This piece carries the screw, gears and motor of a 12 V linear actuator (50,000 a year, outdoors, IP54) and passes 2,300 N, push or pull, from the screw to a cover below. With the screw's axis at x = y = 0 and the cover's 68.5 x 35 mm rim at z = 0, it holds a bush 8 x 11 x 4 and two thrust bearings 8 x 16 x 5 between a locknut at z = -0.5 and a collar at 13.7, and 3 mm gear pins at (-21.6, -6.5) and (-15.3, 5.3). The motor sits at (-31.5, 0), z = 5.5, with a 9 mm spigot and M3 threads at (-28.8, 10.1) and (-34.2, -10.1); the tube's foot, at z = 8, has M2.5 threads at (13, ±5.6) and in its sides at 135° and 225°, z = 12.5; cover screws are M3 at (8.5, ±14) and (-46, 0), and three wires cross above the gears, from the motor at (-41, 7.6) to the switch strip in the tube, which they reach through (14.6, 0). A plastic guard under the wires keeps them off the gears; its M3 screws are at (-8.2, 9.8) and (-22.5, 9.8).

Both thrust directions meet in one web. Collar and locknut are 14.2 mm apart; two 5 mm bearings leave 4.2 mm for it. At the edge of the 16.2 mm bearing pocket, 2,300 N shears π x 16.2 x 4.2 = 214 mm², 11 MPa.

Zinc die casting gives the hub, bosses and wire tray in one shot, with 1.8 mm side walls and a 2 mm roof. Bearing pocket, bush seat, pin holes and motor register are cut from the gear side in one holding, so the axes stay parallel.

A pull hangs on the cover screws, one of them far out past the motor's axis. Three ribs therefore run from the hub along the base, as deep as the tray. The wires lie in the tray beside them.

The tube's end screws both sit at x = 13, so its far side could lift. Two ears, 12.5 mm high, rise there and take screws into the tube's sides. A land 0.8 mm high inside the tube's outline stops the gasket from being crushed.

The model, in FreeCAD:

```python
"""Gear base. Die casting; z = 0 is its rim. The tray underneath holds the wires above the gears."""

import FreeCAD as App
import Part
from FreeCAD import Vector
from math import acos, atan2, cos, degrees, dist, radians, sin, tan

DRAFT = 1
CORE_DRAFT = 2
ROOT_R = 0.4
GASKET_GAP = 0.8
LAND = 1.1
SEAM_GAP = 0.6
MOTOR_X, BOX_W, BOX_END, BOX_CORNER, WALL = -31.5, 35, 19.5, 10.5, 1.8
LUG_H = 14
COVER_H, BASE_H, TRAY_H, PAD_H = 12.9, 5.5, 3.5, 1.7
Z_BASE = LUG_H + COVER_H + SEAM_GAP
Z_DECK = Z_BASE + BASE_H
COVER_SCREWS = [(8.5, 14), (8.5, -14), (-46, 0)]
PILOT_D, PILOT_H = 2.7, 4.8  # for M3 thread-forming screws
EAR_ANGLES = (225, 135)
EAR_W = 9.4
EAR_H = 12.5
EAR_R = 18.6
EAR_SEAT = 18.2
Z_EAR_SCREW = 40
GUARD_SCREWS = [(-8.2, 9.8), (-22.5, 9.8)]
RIBS = [(MOTOR_X, 0, 12.8), (-23, 10.2, 3.8), (-23, -10.2, 3.8)]  # x and y of the far end, and width; they carry a pull along the base
STRIP_WAY = (14.6, 0)  # the leads pass here to the switch strip
PINION, WHEEL_1 = (13, 0.5, 0.4), (34, 0.5, -0.4)
PINION_1, WHEEL_2 = (11, 0.7, 0.35), (27, 0.7, -0.35)
PINION_2, OUTPUT = (11, 0.7, 0.35), (35, 0.7, -0.35)
CENTRE_PLAY = 0.06
END_FLOAT = 0.4
FACE_GAP = 0.7
SHIM = 0.2
PIN_L = 18
PIN_PRESS = 2.98
Z_PIN = 13.3
Z_GEARS = 16.2
GEAR_1_H = 10.5
GEAR_2_H = 6.8
WHEEL_2_W = 2.6
OUTPUT_W = 3.6
Z_OUTPUT = Z_GEARS + WHEEL_2_W + FACE_GAP
GEAR_2_ANGLE = 161
THRUST = (8, 16, 5)
THRUST_PLAY = 0.2
SCREW_BUSH, WEB_H, HUB_D, WEB_BOSS_D = (8, 11, 4), 4.2, 21.5, 18
LOCKNUT_H = 3.8
Z_LOCKNUT = Z_OUTPUT + OUTPUT_W + 0.1
Z_WEB = Z_LOCKNUT + LOCKNUT_H + THRUST[2]
TUBE_R = 13
TUBE_TAPER = 21
TUBE_CORNER = 3
Z_TUBE = Z_DECK + PAD_H + GASKET_GAP
PORTS = [(13, 5.6), (13, -5.6)]
MOTOR_TURN = -15
MOUNTS = [(0, 10.5), (0, -10.5)]
REGISTER_D = 9
WIRE_ANGLE = 156.3
WIRE_R = 12.2
WIRE_HOLE_D = 4
O, Z_AXIS = [(0, 0)], Vector(0, 0, 1)
MOTOR = App.Placement(Vector(MOTOR_X, 0, 0), App.Rotation(Z_AXIS, MOTOR_TURN))


def polar(r, angle):
    return r * cos(radians(angle)), r * sin(radians(angle))


def on_motor(x, y):
    """A place on the motor, in the gearbox's x and y."""
    p = MOTOR.multVec(Vector(x, y, 0))
    return p.x, p.y


def centres(a, b):
    return (a[0] + b[0]) * a[1] / 2 + CENTRE_PLAY


def bearing_of(a, b):
    return degrees(atan2(b[1] - a[1], b[0] - a[0]))


def gear_1_place():
    """The first gear pin lies at its centre distances from the motor and from the second pin."""
    a, b, c = centres(PINION, WHEEL_1), centres(PINION_1, WHEEL_2), dist(AXIS, GEAR_2)
    x, y = polar(a, bearing_of(AXIS, GEAR_2) - degrees(acos((a * a + c * c - b * b) / (2 * a * c))))
    return MOTOR_X + x, y


AXIS, GEAR_2 = (MOTOR_X, 0), polar(centres(PINION_2, OUTPUT), GEAR_2_ANGLE)
GEAR_1, WIRE_HOLE = gear_1_place(), polar(WIRE_R, WIRE_ANGLE)
PIN_BOSSES = [(GEAR_1, Z_GEARS + GEAR_1_H + SHIM + END_FLOAT), (GEAR_2, Z_GEARS + GEAR_2_H + SHIM + END_FLOAT)]


def rounds(places, d, z0, z1, draft=0):
    """Bosses or holes along z: d across at z0, narrowing toward z1 by the draft."""
    h = abs(z1 - z0)
    way = Vector(0, 0, 1 if z1 > z0 else -1)
    if draft:
        return [Part.makeCone(d / 2, d / 2 - h * tan(radians(draft)), h, Vector(x, y, z0), way) for x, y in places]
    return [Part.makeCylinder(d / 2, h, Vector(x, y, z0), way) for x, y in places]


def bosses(places, d, z0, z1, draft=CORE_DRAFT):
    """Cast bosses that rise from a wall at z0, with a fillet at the root."""
    root = rounds(O, d + 3 * ROOT_R, z0, z0 + (z0 - z1) / 20)[0]
    boss = root.fuse(rounds(O, d, z0, z1, draft)[0]).removeSplitter()
    edges = [e for e in boss.Edges if type(e.Curve) == Part.Circle and abs(e.Curve.Radius - d / 2) < 1e-4]
    boss = boss.makeFillet(ROOT_R, edges)
    return [boss.translated(Vector(x, y, 0)) for x, y in places]


def drafted(outline, z0, z1, draft):
    """A solid from an outline at z0 to z1, with draft. The outline is a function of its inset."""
    inset = abs(z1 - z0) * tan(radians(draft))
    ends = [outline(0).translated(Vector(0, 0, z0)), outline(inset).translated(Vector(0, 0, z1))]
    return Part.makeLoft(ends, True, True)


def line(a, b):
    return Part.LineSegment(a, b).toShape()


def arc(a, b, c):
    return Part.Arc(a, b, c).toShape()


def flip(p):
    return Vector(p.x, -p.y, p.z)


def symmetric(side, r, back=None):
    """A wire alike on both sides of the x axis, from the points of its -y side.
    The last point is rounded; an arc through back, or else a line, closes the wire."""
    side = [Vector(x, y, 0) for x, y in side]
    tip = side.pop()
    u, v = (side[-1] - tip).normalize(), Vector(0, 1, 0)
    half = u.getAngle(v) / 2
    start, end = tip + u * (r / tan(half)), tip + v * (r / tan(half))
    mid = tip + (u + v).normalize() * (r / sin(half) - r)
    side.append(start)
    edges = [line(a, b) for a, b in zip(side, side[1:])]
    edges += [arc(start, mid, end), line(end, flip(end)), arc(flip(end), flip(mid), flip(start))]
    other = [flip(p) for p in side[::-1]]
    edges += [line(a, b) for a, b in zip(other, other[1:])]
    edges.append(arc(other[-1], Vector(*back, 0), side[0]) if back else line(other[-1], side[0]))
    return Part.Wire(edges)


def box_outline(inset=0):
    r, end = BOX_W / 2 - inset, BOX_END - inset
    corner = BOX_CORNER - inset * (2 - 2**0.5)
    side = [(MOTOR_X, -r), (end - corner, -r), (end, corner - r)]
    return symmetric(side, 4 - inset, (MOTOR_X - r, 0))


def tube_outline(inset=0, drawn_in=0):
    """Round about the rod, drawn out toward +x for the switches."""
    r, end = TUBE_R - inset - drawn_in, BOX_END - inset - drawn_in
    x, y = polar(r, 90 - TUBE_TAPER)
    tip = y - (end - x) * tan(radians(TUBE_TAPER))
    return symmetric([(x, -y), (end, -tip)], TUBE_CORNER - 1.5 * inset - drawn_in, (-r, 0))


def rib_outline(x, y, width, inset=0):
    r, end = width / 2 - inset, -1.5
    a, b = Vector(x, y - r, 0), Vector(end, y - r, 0)
    c, d = Vector(end, y + r, 0), Vector(x, y + r, 0)
    return Part.Wire([line(a, b), arc(b, Vector(end + r, y, 0), c), line(c, d), arc(d, Vector(x - r, y, 0), a)])


def ear_outline(inset=0):
    side = -EAR_W / 2 + inset
    return symmetric([(11, side), (EAR_R - inset, side)], 0.8 - inset)


seat, pad = Z_WEB - Z_BASE, Z_TUBE - Z_BASE

base = drafted(box_outline, 0, BASE_H, DRAFT)
tube_pad = drafted(lambda inset: tube_outline(0.1, inset), BASE_H, BASE_H + PAD_H, DRAFT)
land = Part.Face(tube_outline(LAND).translated(Vector(0, 0, BASE_H + PAD_H))).extrude(Vector(0, 0, GASKET_GAP))
base = base.fuse([tube_pad, land]).removeSplitter()

tray = drafted(lambda inset: box_outline(WALL + inset), 0, TRAY_H, CORE_DRAFT)
ribs = [drafted(lambda inset: rib_outline(x, y, width, inset), TRAY_H, 0, CORE_DRAFT) for x, y, width in RIBS]
tray = tray.cut(ribs)
tray = tray.makeFillet(ROOT_R, [e for e in tray.Edges if e.CenterOfMass.z > TRAY_H - 0.01])
tray = tray.cut(rounds(COVER_SCREWS, 5.4, TRAY_H, 0, CORE_DRAFT))
base = base.cut(tray)

base = base.fuse(bosses(O, HUB_D, TRAY_H, 0)).removeSplitter()
base = base.fuse(bosses(GUARD_SCREWS, 5.4, TRAY_H, 0)).removeSplitter()
base = base.fuse(rounds(O, WEB_BOSS_D, pad, seat + WEB_H, CORE_DRAFT)).removeSplitter()
for place, z in PIN_BOSSES:
    base = base.fuse(bosses([place], 6.8, TRAY_H, z - Z_BASE)).removeSplitter()

ear = drafted(ear_outline, BASE_H, BASE_H + EAR_H, DRAFT)
ear = ear.cut(rounds(O, 2 * (TUBE_R + 0.05), BASE_H, BASE_H + EAR_H, -DRAFT)).removeSplitter()
# the top edges, but for the one toward the tube
rim = [e for e in ear.Edges if e.CenterOfMass.z > BASE_H + EAR_H - 0.01 and e.CenterOfMass.x > TUBE_R + 1]
ear = ear.makeChamfer(0.5, rim)
foot = Part.makeBox(2, EAR_W - 1.5, PAD_H, Vector(TUBE_R - 1, -(EAR_W - 1.5) / 2, BASE_H))
for angle in EAR_ANGLES:
    base = base.fuse([s.rotated(Vector(), Z_AXIS, angle) for s in (ear, foot)]).removeSplitter()

holes = rounds([on_motor(*WIRE_HOLE)], WIRE_HOLE_D, TRAY_H, BASE_H, DRAFT)
holes += rounds([STRIP_WAY], WIRE_HOLE_D, -1, pad, DRAFT)
holes += rounds(O, THRUST[1] + THRUST_PLAY, 0, seat)
holes += rounds(O, SCREW_BUSH[1], seat, seat + WEB_H)
holes += rounds([AXIS], REGISTER_D, 0, BASE_H)
holes += rounds([GEAR_1, GEAR_2], PIN_PRESS, -5, Z_PIN + PIN_L + 0.5 - Z_BASE)
holes += rounds(COVER_SCREWS + GUARD_SCREWS, PILOT_D, 0, PILOT_H)
holes += rounds([on_motor(*p) for p in MOUNTS], 3.4, TRAY_H, BASE_H)
holes += rounds(PORTS, 2.7, TRAY_H, pad)
base = base.cut(holes)

z, outward = Z_EAR_SCREW - Z_BASE, Vector(1, 0, 0)
sink = Part.makeCone(0.85, 3.85, 3, Vector(EAR_SEAT - 1.5, 0, z), outward)
bore = Part.makeCylinder(1.35, 11, Vector(EAR_SEAT - 5.5, 0, z), outward)
base = base.cut([s.rotated(Vector(), Z_AXIS, a) for a in EAR_ANGLES for s in (sink, bore)])

result = base.removeSplitter()
Part.show(result)
```
